A rotor lid is held by three balls gripping a stud. This is the housing fixed in the lid, in which the balls and their cage work. Zero is the lid's top face, up is positive.

- Lid: 2 mm thick, Ø14.1 hole. From below come a 0.5 mm washer and a nut, M14 x 0.75 and 3 mm high.
- Cage: Ø7 nose standing at -8.2, Ø8.5 collar with its top at -1.1; lifts 2 mm.
- Balls: hard, Ø2.5, centres at radius 2.75 and height -4.8 at rest. Pushed down, they must be driven inward; they spread to radius 3.5 over the stud and must never escape.
- Stud: Ø4.5, entering from below; a hexagon under it tops out at -9.5.
- Neck: a Ø12.53 foot pressed in from above, underside at 0.9, where it stops the cage; it takes 80 N of pull.
- Wet lab use, autoclaved. 1,000 a year.

Hard balls rolling on a cone would dent soft stainless, so this is 17-4PH, turned from bar and then aged to about 44 HRC. Ageing needs no quench, so the fits keep their size.

The heart is a 45° cone that touches the balls at their resting place: as the cage pushes them down, they move inward by the same amount. Above it the bore is Ø10.1, which stops a ball's centre at radius 3.8. That is 0.3 mm more than the stud asks, and the balls stay captive. Below it a Ø7.1 bore guides the cage's nose.

At the bottom a ledge 0.8 mm thick carries the cage, with a Ø5.8 hole and a lead-in for the stud. The foot ends at -9, half a millimetre over the hexagon. On top, a Ø12.5 recess down to 0.9 seats the neck. It lies inside the Ø21 flange, where there is wall enough for the press fit. The thread has a relief next to its short plain spigot.

The part in OpenSCAD (millimetres):

```openscad
// Lid bush.

$fn = 96;

BREAK = 0.3;
PLAY = 0.1;           // on the diameter of a slip fit
RELIEF_DEPTH = 0.75;  // of a thread relief, in pitches
FLANGE_D = 21;
FLANGE_H = 3.2;
FLANGE_R = 1;
NECK_FOOT_D = 12.5;
BUSH_THREAD = 14;
BUSH_PITCH = 0.75;
BUSH_L = 9;
BUSH_SPIGOT_L = 1;
BUSH_RELIEF = 1.5;
BUSH_NOSE_L = 2.5;
BUSH_BORE = 10.1;
BUSH_CONE = 45;
BUSH_HOLE = 5.8;
BUSH_LEDGE = 0.8;
BUSH_LEAD = 0.5;
CAGE_D = 7;
CAGE_TOP = -1.1;
LIFT = 2;
BALL_D = 2.5;
BALL_Z = -4.8;
BALL_REST = 2.75;
CAGE_FOOT = BUSH_LEDGE - BUSH_L;
NECK_FOOT = CAGE_TOP + LIFT;

// Half section corners: [radius, z]
BUSH_ROOT_R = BUSH_THREAD / 2 - RELIEF_DEPTH * BUSH_PITCH;
BUSH_SHANK = [
    [BUSH_ROOT_R, -BUSH_L],
    [BUSH_ROOT_R, BUSH_NOSE_L - BUSH_L],
    [BUSH_THREAD / 2, BUSH_NOSE_L - BUSH_L + RELIEF_DEPTH * BUSH_PITCH],
    [BUSH_THREAD / 2, 0],
    [FLANGE_D / 2, 0]
];
BUSH_EDGE = [
    for (a = [0 : 360 / $fn : 90])
        [FLANGE_D / 2 - FLANGE_R + FLANGE_R * cos(a), FLANGE_H - FLANGE_R + FLANGE_R * sin(a)]
];
BALL_R = BALL_D / 2;
GUIDE_R = (CAGE_D + PLAY) / 2;
CONE_APEX = BALL_Z - (BALL_REST + BALL_R / cos(BUSH_CONE)) / tan(BUSH_CONE);
BUSH_INSIDE = [
    [NECK_FOOT_D / 2 + BREAK, FLANGE_H],
    [NECK_FOOT_D / 2, FLANGE_H - BREAK],
    [NECK_FOOT_D / 2, NECK_FOOT],
    [BUSH_BORE / 2, NECK_FOOT],
    for (r = [BUSH_BORE / 2, GUIDE_R]) [r, CONE_APEX + r / tan(BUSH_CONE)],
    [GUIDE_R, CAGE_FOOT],
    [BUSH_HOLE / 2, CAGE_FOOT],
    [BUSH_HOLE / 2, BUSH_LEAD - BUSH_L],
    [BUSH_HOLE / 2 + BUSH_LEAD, -BUSH_L]
];

module bush() {
    rotate_extrude()
        difference() {
            polygon(concat(BUSH_SHANK, BUSH_EDGE, BUSH_INSIDE));
            // thread relief
            translate([BUSH_ROOT_R, -BUSH_SPIGOT_L - BUSH_RELIEF])
                square(BUSH_RELIEF);
        }
}

bush();
```
